A rack for flat carton blanks stands behind a conveyor and shares its support with it. Each of two arms bridges from a vertical end plate on the conveyor's side to the top of a rack leg. Measured from the plate's face, the leg is 50 mm square and centred at 454 mm; its top is 850 mm above the floor. Two lengthwise bearers, 40 mm square, lie across the arms at 194 and 454 mm, with their undersides 890 mm above the floor. Allow 300 N from each bearer on one arm. The rack is wiped down, and 480 arms are needed a year.

The leg's top and the bearers' undersides are 40 mm apart, so a 40 mm square tube fills the height without packing. The rear bearer stands straight over the leg and does not bend the arm. The front one does: 300 N x 194 x 260 / 454 = 33 N m, only about 10 MPa with a wall of 2 mm. Strength is ample, and 2 mm is still easy to weld.

The tube is sawn square to 479 mm. One end butts against the end plate, and the other finishes flush with the rear of the leg, so the arm stands over both the front and the rear wall of the leg. It is welded all round to the plate that closes the leg's top, and the seam at the rear is ground flush. In 304 it needs no coating. With flat faces for all its joints, it has no notches or holes.

The rack is wiped down, and the bare tube would leave a hole 36 mm square at its rear end. A ribbed plug for 40 x 2 tube, pressed in after welding, closes it; its head stands 4 mm out behind the leg. The arm is also 10 mm narrower than the leg, whose wall is 2 mm, so by itself it would leave a slot 3 mm wide into the leg on each side. The leg's designer is therefore asked to saw the leg 2 mm shorter and close it with a plate 50 x 50 x 2, welded all round, under the arm. The leg's top then stays 850 mm above the floor, and the 40 mm tube still fills the height.

The model, in CadQuery:

```python
"""Rack arm. y runs back from the end plate's face; z = 0 is the tube's axis, 870 above the floor."""

import cadquery as cq

TUBE_R = 4  # corner radius of box tube
DEPTH = 1900
TUBE = 80
TUBE_WALL = 2.5
LIGHT_WALL = 2
REAR_Y = DEPTH - TUBE / 2
HALF = 275  # from the conveyor's middle to the outside of its side plates
PLATE = 6
CONV_Y = 1125
LEG = 50
BRACE = 40
RACK_Y = REAR_Y
ACROSS = {"X": "YZ", "Y": "ZX", "Z": "XY"}


def tube(axis, length, w, h=None, wall=TUBE_WALL):
    """Box tube from the origin along the axis; w lies along the next axis."""
    h = h or w
    outer = cq.Workplane(ACROSS[axis]).rect(w, h).extrude(length).edges("|" + axis).fillet(TUBE_R)
    bore = (
        cq.Workplane(ACROSS[axis])
        .rect(w - 2 * wall, h - 2 * wall)
        .extrude(length)
        .edges("|" + axis)
        .fillet(TUBE_R - wall)
    )
    return outer.cut(bore)


axis = "Y"
length = RACK_Y + LEG / 2 - CONV_Y - HALF - PLATE  # a ribbed plug closes the rear end after welding
size = BRACE

result = tube(axis, length, size, wall=LIGHT_WALL)
```
